- The link between shoulder and elbow of a robot for 25 kg; 3,000 a year.
- Datum: the shoulder axis, in the plane of the two reducers' faces. The elbow axis is parallel, 840 mm above.
- Shoulder reducer: pilot 198 mm, 6 mm high, sixteen M10 screws on 214 mm. Elbow reducer: 152 mm, 6 mm, sixteen M8 on 166 mm.
- Shoulder stop: a steel socket 100 mm long, 50 then 48 mm across, with a collar of 56 x 3 mm at its mouth, 10 mm forward and 150 mm up. It brings 53 kN, 46.5 mm in front of its mouth.
- Elbow buffer post: 36 mm across, 14 mm sunk, M12 screw, 40 mm back and 598 mm up.
- On the outer side, a lid on each axis, six M5 on 120 mm.
- Both reducers are filled with grease. A 2 mm O-ring lies under each pilot, and each grease outlet, with an M10 x 1 plug, is in the rear of the link's hub.
- A 16 mm cable bundle runs inside and must be reached by hand midway.
- Peak moment at the shoulder: 3,500 N m.
- Castings can't be age-hardened.

The link is carried by the shoulder drive, so it should be light, and it has to be hollow for the cables. I cast it in A356 round a sand core. As cast, the alloy yields at 90 MPa.

At its waist the box is 171 mm across and 87 mm deep, with 12 mm walls. Its section modulus is about 180,000 mm³, so even the full 3,500 N m there gives 19 MPa. A runaway into the shoulder stop is worse: 53 kN at 150 mm is 8,000 N m, and gives 44 MPa at most, half the yield. The hand hole, 50 x 114 mm, lies in the outer wall near the middle of the bending section, where it costs almost nothing.

Both reducer seats lie in one plane and can be bored in one setting, which keeps the axes parallel. The stop's socket passes through both walls. Bosses 42 and 22 mm deep hold it there, with 66.5 mm between the middles of their grips. As the blow lands in front of the mouth, the near boss bears 108 kN, and the far one 55 kN the other way. That presses on the bores with 55 and 52 MPa, which the casting bears. Mouths of 98 mm under the lids let the cables in with their plugs on.

The part in build123d (millimetres):

```python
"""Lower arm. The origin is on the shoulder axis, 135 mm from the plane of the reducers' faces; x points back, y to the outer side, z to the elbow."""

import math
from collections import namedtuple
from functools import cache
from build123d import *

LOWER_ARM = 840
STOCK, DRAFT, LEAD, PLAY = 3, 1.5, 0.5, 0.04  # machining stock, draft in degrees, lead-in chamfer, play of a pilot
PITCH = {3: 0.5, 4: 0.7, 5: 0.8, 6: 1, 8: 1.25, 10: 1.5, 12: 1.75, 16: 2}
PLUG_M = 10
PLUG_PITCH = 1
PLUG_LENGTH = 8
SQUEEZE = 0.2
MARK, MARK_DEEP = 4, 3  # at an axis's zero a gauge blade lies in the notches on both sides of its joint
Reducer = namedtuple("Reducer", "case pilot long case_circle case_m case_grip carrier circle m recess pins torque grams")
J1_REDUCER = Reducer(250, 204, 66, 228, 10, 44, 184, 150, 12, 0, 36, 980, 19500)
J2_REDUCER = Reducer(238, 198, 79, 214, 10, 40, 184, 160, 10, 136, 48, 1600, 19000)
J3_REDUCER = Reducer(184, 152, 79, 166, 8, 34, 140, 126, 8, 98, 48, 600, 10000)
PILOT_DEEP = 6
CASE_SCREWS = 16
Ring = namedtuple("Ring", "bore outside wide")
J2_BUFFER = (-10, 150)
J2_SOCKET_D = (50, 48)
J2_SOCKET_COLLAR = (56, 3)
J2_SOCKET_LONG = 100
J2_BOSSES = (42, 22)
BUFFER_RING = Ring(36, 50, 19)
BUFFER_SUNK = 14
J1_MOTOR_ANGLE = -60
WALL_FAR = 62
CARRIER_Y = WALL_FAR - PILOT_DEEP
ARM_FACE = CARRIER_Y + J2_REDUCER.long
ARM_WALL, ARM_EDGE = 12, 8
ARM_PARTING = ARM_FACE + 2 + ARM_EDGE
ARM_ROWS = [(0, -114, 116, 238, 40), (86, -98, 130, 238, 42), (175, -70, 136, 235, 44), (262, -47, 140, 231, 44), (360, -33, 143, 227, 44), (454, -30, 141, 224, 44),
            (545, -39, 133, 222, 42), (645, -61, 115, 221, 40), (740, -80, 95, 221, 38), (LOWER_ARM, -88, 88, 221, 36)]
SHOULDER_HUB, ELBOW_HUB = (125, 246), (100, 230)  # radius, outer face
ARM_MOUTH = 98
ARM_LID_CIRCLE = 120
J3_BUFFER = (40, 598)
ARM_FITTINGS = [(26, 249), (52, 216)]  # threads for the user's fittings
HATCH_AT = (56, 228, 420)
HATCH_REACH = 32
HATCH_MOUTH = 25
HATCH_R = 39
FAR = (0, 1, 0)
NEAR = (0, -1, 0)
AFT = (1, 0, 0)
FORE = (-1, 0, 0)
FLIP = Rot(180, 0, 0)


def frame(at, out, x=None):
    """A place whose z points out of the face."""
    return Location(Plane(origin=at, x_dir=x or (FAR if abs(out[0]) > 0.9 else AFT), z_dir=out))


def lift(z):
    return Pos(0, 0, z)


def polar(r, angle):
    return r * math.cos(math.radians(angle)), r * math.sin(math.radians(angle))


def circle_of(place, d, count, start=0):
    return [place * Pos(*polar(d / 2, start + 360 * k / count)) for k in range(count)]


def spots(place, points):
    return [place * Pos(*point) for point in points]


def corners(long, wide):
    return [(long / 2, wide / 2), (-long / 2, wide / 2), (-long / 2, -wide / 2), (long / 2, -wide / 2)]


def cord_for(bore):
    return 1.5 if bore < 100 else 2


def squeezed(cord):
    return cord * (1 - SQUEEZE)


SIDE = frame((0, 0, 0), FAR)  # its z runs along the shoulder and elbow axes, to the outer side


def outline(circles):
    """The face inside a band laid anticlockwise round circles (u, v, r)."""
    pairs = list(zip(circles, [*circles[1:], circles[0]]))
    normals = [math.degrees(math.atan2(b[1] - a[1], b[0] - a[0]) - math.acos((a[2] - b[2]) / math.dist(a[:2], b[:2]))) for a, b in pairs]
    edges = []
    for k, (a, b) in enumerate(pairs):
        sweep_angle = (normals[k] - normals[k - 1]) % 360
        arc = [Vector(a[:2]) + Vector(polar(a[2], normals[k - 1] + sweep_angle * t)) for t in (0, 0.5, 1)]
        edges += [Edge.make_three_point_arc(*arc), Edge.make_line(arc[2], Vector(b[:2]) + Vector(polar(b[2], normals[k])))]
    return Face(Wire(edges))


def eased(rows, count):
    """Rows of numbers at even steps, on curves that pass through the given rows and never overshoot them."""
    steps = [math.hypot(b[0] - a[0], max(abs(v - u) for u, v in zip(a[1:], b[1:]))) for a, b in zip(rows, rows[1:])]
    rates = [[(v - u) / h for u, v in zip(a, b)] for a, b, h in zip(rows, rows[1:], steps)]
    slopes = [rates[0], *([2 * p * q / (p + q) if p * q > 0 else 0 for p, q in zip(a, b)] for a, b in zip(rates, rates[1:])), rates[-1]]
    out = []
    for i in range(count):
        s, k = i * sum(steps) / (count - 1), 0
        while k < len(steps) - 1 and s > steps[k]:
            s, k = s - steps[k], k + 1
        t, h = s / steps[k], steps[k]
        out.append([(1 + 2 * t) * (1 - t) ** 2 * a + t * (1 - t) ** 2 * h * p + t * t * (3 - 2 * t) * b + t * t * (t - 1) * h * q
                    for a, b, p, q in zip(rows[k], rows[k + 1], slopes[k], slopes[k + 1])])
    return out


def lofted(rows, plane=Plane.XY, ruled=False):
    with BuildPart() as body:
        loft([plane.offset(row[0]) * outline(row[1:]) for row in rows], ruled=ruled)
    return body.part


def drafted(circles, start, end, plane=Plane.XY, draft=DRAFT):
    """An outline that narrows by its draft from one level to the other."""
    less = abs(end - start) * math.tan(math.radians(draft))
    return lofted([(start, *circles), (end, *((u, v, r - less) for u, v, r in circles))], plane, ruled=True)


def revolved(points, radii=()):
    """A profile (r, z) turned about z; radii are (number of the corner, radius)."""
    with BuildPart() as body:
        with BuildSketch(Plane.XZ) as section:
            with BuildLine():
                Polyline(*points, close=True)
            make_face()
            for corner, radius in radii:
                fillet(section.vertices().sort_by_distance(points[corner])[0], radius)
        revolve(axis=Axis.Z)
    return body.part


def boss(d, start, end):
    return revolved([(0, start), (d / 2, start), (d / 2 - abs(end - start) * math.tan(math.radians(2 * DRAFT)), end), (0, end)])


def shell_of(skin, room):
    with BuildPart() as shell:
        add(skin)
        add(room, mode=Mode.SUBTRACT)
    return shell.part


Cut = namedtuple("Cut", "kind places size low high more", defaults=[None])  # from low to high along each place's z


def faced(place, d, high=2 * STOCK):
    return [Cut("face", [place], d, 0, high)]


def bored(place, d, deep, fit=True):
    """A bore under a face; one that fits has a lead-in."""
    return [Cut("seat" if fit else "bore", [place], d, -deep, 0)]


def pocket(place, circles, low, high):
    return [Cut("pocket", [place], circles, low, high)]


def drilled(places, d, deep):
    return [Cut("drill", places, d, -deep, 0)]


def tapped(places, m, deep, pitch=None):
    return [Cut("tap", places, m, -deep, 0, pitch or PITCH[m])]


def spot_faced(places, d, high):
    return [Cut("sink", places, d, 0, high)]


def zero_mark(face, inner, outer, high=0):
    """A notch along a face's x, from one radius out to another."""
    return pocket(face, [(inner + MARK / 2, 0, MARK / 2), (outer, 0, MARK / 2)], -MARK_DEEP, high)


def under(places, deep):
    return [place * lift(-deep) for place in places]


def core_hole(cut):
    """Diameter and end of the drilled hole under a thread or a reamed hole."""
    if cut.kind == "tap":
        return round(cut.size - cut.more, 2), cut.low - 2 * cut.more
    return (round(cut.size - 0.2, 1), cut.low - 1) if cut.kind == "ream" else (cut.size, cut.low)


def cutter(cut):
    if cut.kind == "pocket":
        return Solid.extrude(lift(cut.low) * outline(cut.size), (0, 0, cut.high - cut.low))
    r = cut.size / 2
    if cut.kind == "seat":
        return revolved([(0, cut.low), (r, cut.low), (r, -LEAD), (r + LEAD, 0), (0, 0)])
    if cut.kind in ("face", "bore", "fit", "sink"):
        return revolved([(0, cut.low), (r, cut.low), (r, cut.high), (0, cut.high)])
    d, end = core_hole(cut)
    step = [(d / 2, cut.low), (r, cut.low)] if d < cut.size else []
    return revolved([(0, end - d / 2 * math.tan(math.radians(20))), (d / 2, end), *step, (r, 0), (0, 0)])


def case_holes(reducer, place):
    """Places of the screws in a reducer's case. J2 is the shoulder and J3 the elbow; the branch for J1 isn't used here."""
    if reducer is J1_REDUCER:
        return circle_of(place, reducer.case_circle, CASE_SCREWS, J1_MOTOR_ANGLE + 180 / CASE_SCREWS)[1:-1]
    return circle_of(place, reducer.case_circle, CASE_SCREWS)


def flipped(places):
    return [place * FLIP for place in places]


ARM_ENDS = [(SIDE, J2_REDUCER, *SHOULDER_HUB), (lift(LOWER_ARM) * SIDE, J3_REDUCER, *ELBOW_HUB)]
J2_BUFFER_AT, J3_BUFFER_AT = (frame((x, ARM_FACE, z), NEAR) for x, z in (J2_BUFFER, J3_BUFFER))
LID_HOLES = circle_of(lift(0), ARM_LID_CIRCLE, 6)
OUTLET_Y, OUTLET_LONG = ARM_FACE + 16, 50
ARM_OUTLETS = [frame((r - 1, OUTLET_Y, z), AFT) for r, z in ((SHOULDER_HUB[0], -21), (ELBOW_HUB[0], LOWER_ARM + 16))]
OUTLET_MOUTHS = [frame((at.position.X - OUTLET_LONG + 4, ARM_FACE + PILOT_DEEP, at.position.Z), NEAR) for at in ARM_OUTLETS]
FITTING_HOLES = [frame((x, ARM_FACE + 3, z), NEAR) for x, z in ARM_FITTINGS]
HATCH = frame(HATCH_AT, FAR)
HATCH_HOLES = corners(50, 102)


def hatch_outline(r):
    return [(0, -HATCH_REACH, r), (0, HATCH_REACH, r)]


def hub_cuts(axis, reducer, r, face):
    inner, outer = axis * lift(ARM_FACE), axis * lift(face)
    return (faced(inner * FLIP, 2 * r + 6, STOCK) + bored(inner * FLIP, reducer.pilot, PILOT_DEEP + squeezed(cord_for(reducer.pilot))) + tapped(flipped(case_holes(reducer, inner)), reducer.case_m, 2 * reducer.case_m + 3)
            + faced(outer, 2 * r - 20, STOCK) + tapped([outer * at for at in LID_HOLES], 5, 11))


LOWER_ARM_CUTS = (hub_cuts(*ARM_ENDS[0]) + hub_cuts(*ARM_ENDS[1]) + drilled(OUTLET_MOUTHS, 8, 11) + spot_faced(FITTING_HOLES, 14, 2) + tapped(FITTING_HOLES, 5, 10)
                  + zero_mark(frame((0, ARM_FACE, 0), NEAR, FORE), J2_REDUCER.case / 2, SHOULDER_HUB[0]) + zero_mark(frame((0, ARM_FACE, LOWER_ARM), NEAR), J3_REDUCER.case / 2, ELBOW_HUB[0])
                  + pocket(HATCH, hatch_outline(HATCH_R + 3), 0, STOCK) + tapped(spots(HATCH, HATCH_HOLES), 5, 10)
                  + faced(J3_BUFFER_AT, 62, STOCK) + bored(J3_BUFFER_AT, BUFFER_RING.bore + PLAY, BUFFER_SUNK) + tapped(under([J3_BUFFER_AT], BUFFER_SUNK), 12, 27)
                  + faced(J2_BUFFER_AT, 76, STOCK) + bored(J2_BUFFER_AT, J2_SOCKET_COLLAR[0] + 1, J2_SOCKET_COLLAR[1], False) + bored(J2_BUFFER_AT * lift(-J2_SOCKET_COLLAR[1]), J2_SOCKET_D[0], J2_BOSSES[0])
                  + [Cut("fit", [J2_BUFFER_AT * lift(J2_BOSSES[1] - J2_SOCKET_LONG + 1)], J2_SOCKET_D[1], -J2_BOSSES[1] - 5, 0)])
ARM_JIG_CUTS = tapped(ARM_OUTLETS, PLUG_M, PLUG_LENGTH + 4, PLUG_PITCH) + drilled(ARM_OUTLETS, 8, OUTLET_LONG)


def arm_beam(wall):
    rows = []
    for z, front, rear, side, r in eased(ARM_ROWS, 22):
        edge = ARM_PARTING + wall
        rows.append((z, (rear - r - 3, side - r, r - wall), (front + r + 3, side - r, r - wall), (front + ARM_EDGE + wall, edge, ARM_EDGE), (rear - ARM_EDGE - wall, edge, ARM_EDGE)))
    return lofted(rows)


@cache
def lower_arm_forms():
    """The casting's skin, and the room that its core leaves."""
    with BuildPart() as skin:
        add(arm_beam(0))
        for axis, _, r, face in ARM_ENDS:
            add(axis * revolved([(0, ARM_FACE - STOCK), (r - 1, ARM_FACE - STOCK), (r, ARM_PARTING), (r - 3, face + STOCK), (0, face + STOCK)], [(3, r - 74)]))
        add([J2_BUFFER_AT * boss(68, -6, STOCK - 0.5), J3_BUFFER_AT * boss(54, -6, STOCK)])
        add(drafted(hatch_outline(HATCH_R + 1), -10, STOCK, Plane(HATCH)))
    with BuildPart() as room:
        add(arm_beam(ARM_WALL))
        for axis, reducer, r, face in ARM_ENDS:
            inside, floor = reducer.pilot / 2 - 6, ARM_FACE + 18
            add(axis * revolved([(0, floor - 6), (inside + 4, floor - 6), (inside + 2, face - 16), (ARM_MOUTH / 2, face - 16), (ARM_MOUTH / 2 - 1, face + 40), (0, face + 40)], [(2, 16), (3, 6)]))
            add(axis * revolved([(0, ARM_FACE), (r + 12, ARM_FACE), (r - 3, floor + 14), (inside + 6, floor + 14), (inside - 8, floor), (0, floor)], [(3, 10)]), mode=Mode.SUBTRACT)  # bolt ring, with no edge for the harness to chafe on
        add(J3_BUFFER_AT * revolved([(0, -8), (36, -8), (18, -36), (0, -36)], [(2, 14)]), mode=Mode.SUBTRACT)
        for foot, top in ((-8, -J2_BOSSES[0]), (5 - J2_SOCKET_LONG, J2_BOSSES[1] - J2_SOCKET_LONG)):
            add(J2_BUFFER_AT * revolved([(0, foot), (46, foot), (37, top), (0, top)]), mode=Mode.SUBTRACT)
        cored = J2_SOCKET_D[0] / 2 - STOCK
        add(J2_BUFFER_AT * revolved([(0, 15), (cored - 0.5, 15), (cored, ARM_FACE - ARM_PARTING), (cored - 1, -J2_SOCKET_LONG), (cored - 1.6, -J2_SOCKET_LONG - 25), (0, -J2_SOCKET_LONG - 25)]))
        for place in ARM_OUTLETS:
            add(place * boss(24, -12, -OUTLET_LONG - 10), mode=Mode.SUBTRACT)
        for place in FITTING_HOLES:
            add(place * boss(20, -6, -20), mode=Mode.SUBTRACT)
        add(drafted(hatch_outline(HATCH_MOUTH + 0.5), -20, 30, Plane(HATCH)))
    return skin.part, room.part


blank = shell_of(*lower_arm_forms())
cuts = LOWER_ARM_CUTS + ARM_JIG_CUTS

with BuildPart() as part:
    add(blank)
    add([place * tool for cut, tool in zip(cuts, map(cutter, cuts)) for place in cut.places], mode=Mode.SUBTRACT)

result = part.part
```
